Twelve thin leads, 0.7 mm each, cross a pocket on the outside of a camera head. Design its lid, which must leave them a way through. 120 a year.

Datum: the pocket's floor and front wall. The pocket is 20 mm wide and 30 mm long; its corners have a 2 mm radius in front and 6 mm behind. The head's outer surface is a cylinder of 36.5 mm radius along the pocket, with its axis 29 mm below the floor. Your part should continue that surface, because the head turns close to pipe walls.

The leads come up through a 4 mm hole in the floor, 24 mm from the front wall, and leave through a 4 mm hole in the front wall, 3.7 mm up. Both are on the centre line. An M2 thread sits in the floor, 3.5 mm from the front wall and 6.5 mm left of centre, looking forward. Sewage outside; the leads' way must stay dry and let gas pass.

The lid is a small block that fills the pocket, milled from 6061 aluminium and anodised. It has 0.15 mm of play all round, which the sealant it is bedded in fills.

Its top follows the 36.5 mm cylinder, so it is 7.5 mm high in the middle and nothing catches on a pipe joint. A channel along the centre line takes the leads. It is 4.6 mm wide, to span both 4 mm holes, and 5.8 mm high, because the front hole's top edge is at 5.7 mm. It opens at the front and runs back to 27.5 mm, past the floor's hole. That leaves a roof of about 1.6 mm, and far more room than twelve leads fill, so gas passes too.

One M2 screw holds the lid while the sealant sets. Its head is sunk onto a seat 4 mm above the floor, below the curved surface.

CAD program (build123d, mm):

```python
"""Cheek cover. It is bedded in sealant, so that the leads' way under it stays dry and takes the nitrogen on to the camera.

The pocket's floor lies at z = 29 and its front wall at y = 14; y runs to the rear, and +x is left, looking forward.
"""

from build123d import *

FORK_D = 73
FORK_Z = 50.5
PAN_AXIS = 104
WIRE_WAY = (7, 38)
COVER_W, COVER_Y, COVER_R, COVER_Z, COVER_SCREW = 20, (14, 44), (2, 6), 29, (6.5, 17.5)  # its ends and their corners, front and rear


def circles(plane, spots, d):
    with BuildSketch(plane) as sketch:
        with Locations(*spots):
            Circle(d / 2)
    return sketch.sketch


def panel(plane, u, v, radius=0):
    """A rectangle from u[0] to u[1] and v[0] to v[1]."""
    with BuildSketch(plane) as sketch:
        with Locations((sum(u) / 2, sum(v) / 2)):
            Rectangle(u[1] - u[0], v[1] - v[0])
        if radius:
            fillet(sketch.vertices(), radius)
    return sketch.sketch


def span(width, middle=0):
    return middle - width / 2, middle + width / 2


def level(z):
    return Plane.XY.offset(z)


def across(y):
    """The plane at y, with x and z as its axes; it faces forward."""
    return Plane.XZ.offset(-y)


CHEEK_L = PAN_AXIS - FORK_Z


def fork_barrel():
    return circles(across(CHEEK_L), [(0, 0)], FORK_D)


def cover_plan(play):
    with BuildSketch(level(COVER_Z)) as sketch:
        add(panel(Plane.XY, span(COVER_W - 2 * play), (COVER_Y[0] + play, COVER_Y[1] - play)))
        for end, radius in zip((0, -1), COVER_R):
            fillet(sketch.vertices().group_by(Axis.Y)[end], radius - play)
    return sketch.sketch


COVER_CHANNEL, COVER_SCREW_SEAT = (4.6, 34.8), 33  # width and roof of the way for the wires

with BuildPart() as cover:
    extrude(cover_plan(0.15), amount=FORK_D)
    extrude(fork_barrel(), amount=CHEEK_L, mode=Mode.INTERSECT)
    extrude(panel(level(COVER_Z), span(COVER_CHANNEL[0]), (0, WIRE_WAY[1] + WIRE_WAY[0] / 2), 2.2), amount=COVER_CHANNEL[1] - COVER_Z, mode=Mode.SUBTRACT)
    extrude(circles(level(COVER_Z), [COVER_SCREW], 2.2), amount=FORK_D, mode=Mode.SUBTRACT)
    extrude(circles(level(COVER_SCREW_SEAT), [COVER_SCREW], 4.2), amount=FORK_D, mode=Mode.SUBTRACT)

result = cover.part
```
